Fitters reach the cam of an indexing table through a rear opening, 212 x 140 mm, in a machined iron pad of 244 x 168 mm; this piece closes it over a rubber gasket 1.5 mm thick. The oil stands level with the middle of the opening and is splashed above that. The cover must carry a sight glass (M20 x 1.5) at the oil level and a breather (M12 x 1.5) well above it, both with 9 mm of thread. It sees no load but its own screws, in a dusty welding cell, and 200 are made a year.

A flat plate is enough, so I laser cut it from S235, tap it and paint it. The thickness comes from the two fittings: 7.94 mm gives about five turns of a 1.5 mm thread, and it also keeps the plate stiff between screws.

The plate is 240 x 166 mm, just inside the pad's edge. Fourteen M6 screws run round it 7 mm from the edge, never more than 57 mm apart, so the gasket is pressed evenly. The sight glass sits in the centre, where the oil's surface should show. The breather is 54 mm higher and 55 mm to one side, clear of the oil and of the screw heads. Oil can be poured in through its hole.

The model, in FreeCAD:

```python
"""Access cover."""

import FreeCAD as App
import Part
from FreeCAD import Vector

ACCESS_W, ACCESS_H, ACCESS_R, ACCESS_T = 240, 166, 10, 7.94
ACCESS_SCREW_X, ACCESS_SCREW_Z = ACCESS_W / 2 - 7, ACCESS_H / 2 - 7
ACCESS_SCREWS = [(x * ACCESS_SCREW_X / 2, z * ACCESS_SCREW_Z) for x in range(-2, 3) for z in (-1, 1)] + [(x * ACCESS_SCREW_X, z * ACCESS_SCREW_Z / 3) for x in (-1, 1) for z in (-1, 1)]
SIGHT_AT, VENT_AT = (0, 0), (55, 54)
SIGHT_THREAD = 20
PLUG_THREAD = 12
METRIC = {3: (0.5, 3.4, 5.5, 2.5, 6.5, 3.4), 6: (1, 6.6, 10, 5, 11, 6.5), 8: (1.25, 9, 13, 6, 14.5, 9),
          10: (1.5, 11, 16, 8, 18, 11), 12: (1.75, 13.5, 18, 10, 20, 13)}


def access_outline():
    """The outline and screw holes that the access cover and its gasket share."""
    x, y, r = ACCESS_W / 2, ACCESS_H / 2, ACCESS_R
    up = Vector(0, 0, 1)
    outline = Part.Wire([
        Part.makeLine(Vector(-x + r, -y, 0), Vector(x - r, -y, 0)),
        Part.makeCircle(r, Vector(x - r, -y + r, 0), up, 270, 360),
        Part.makeLine(Vector(x, -y + r, 0), Vector(x, y - r, 0)),
        Part.makeCircle(r, Vector(x - r, y - r, 0), up, 0, 90),
        Part.makeLine(Vector(x - r, y, 0), Vector(-x + r, y, 0)),
        Part.makeCircle(r, Vector(-x + r, y - r, 0), up, 90, 180),
        Part.makeLine(Vector(-x, y - r, 0), Vector(-x, -y + r, 0)),
        Part.makeCircle(r, Vector(-x + r, -y + r, 0), up, 180, 270),
    ])
    screws = [Part.Wire([Part.makeCircle(METRIC[6][1] / 2, Vector(sx, sz, 0))]) for sx, sz in ACCESS_SCREWS]
    return Part.makeFace([outline] + screws, "Part::FaceMakerBullseye")


cover = access_outline().extrude(Vector(0, 0, ACCESS_T))
sight = Part.makeCylinder(SIGHT_THREAD / 2, ACCESS_T + 2, Vector(*SIGHT_AT, -1))
vent = Part.makeCylinder(PLUG_THREAD / 2, ACCESS_T + 2, Vector(*VENT_AT, -1))
cover = cover.cut([sight, vent])

result = cover
Part.show(result)
```
